The knee servo of a small robot hangs between two thigh plates, and its flanges stop 4.5 mm short of each plate. This part fills that gap at each screw. The plate is 2 mm thick with reamed 4.00 mm holes, two per plate and 19 mm apart; an M2.5 screw passes from outside into the servo. The servo's 3 N·m is shared by both plates, which puts about 79 N of side load on each point. Students fit the plate with the servo already in the leg, so loose pieces would fall out. Eighty a year.

A plain loose sleeve would do the job once the screw is tight, but nobody can hold two of them in a closed leg. So the sleeve gets a spigot that is pressed into the plate beforehand. It is 4.03 mm across in a 4.00 mm hole, with its end chamfered by 0.3 mm to start it.

The body is 5 mm across and exactly 4.5 long, and its shoulder rests on the inside of the plate. The spigot is 1.9 mm long in 2 mm of plate, so it ends below the surface and the screw's head clamps the plate, not the spigot. The 2.7 mm bore clears the M2.5 screw and leaves a wall of 0.66 mm in the spigot.

All its surfaces are round about one axis, so it is turned from 6061-T6 bar, spigot first, then drilled and parted off.

CAD program (CadQuery, mm):

```python
"""Knee spacer. Its spigot is pressed into the thigh plate."""

import cadquery as cq

CASE_FACE = 16
HORN_FACE = 20.5
M25_CLEAR = 2.7
SPACER_D, SPACER = 5, HORN_FACE - CASE_FACE
SPIGOT_D = 4.03
SPIGOT = 1.9

result = (
    cq.Workplane("XY")
    .circle(SPACER_D / 2)
    .extrude(SPACER)
    .faces(">Z")
    .workplane()
    .circle(SPIGOT_D / 2)
    .extrude(SPIGOT)
    .faces(">Z")
    .edges()
    .chamfer(0.3)
    .faces(">Z")
    .workplane()
    .hole(M25_CLEAR)
)
```
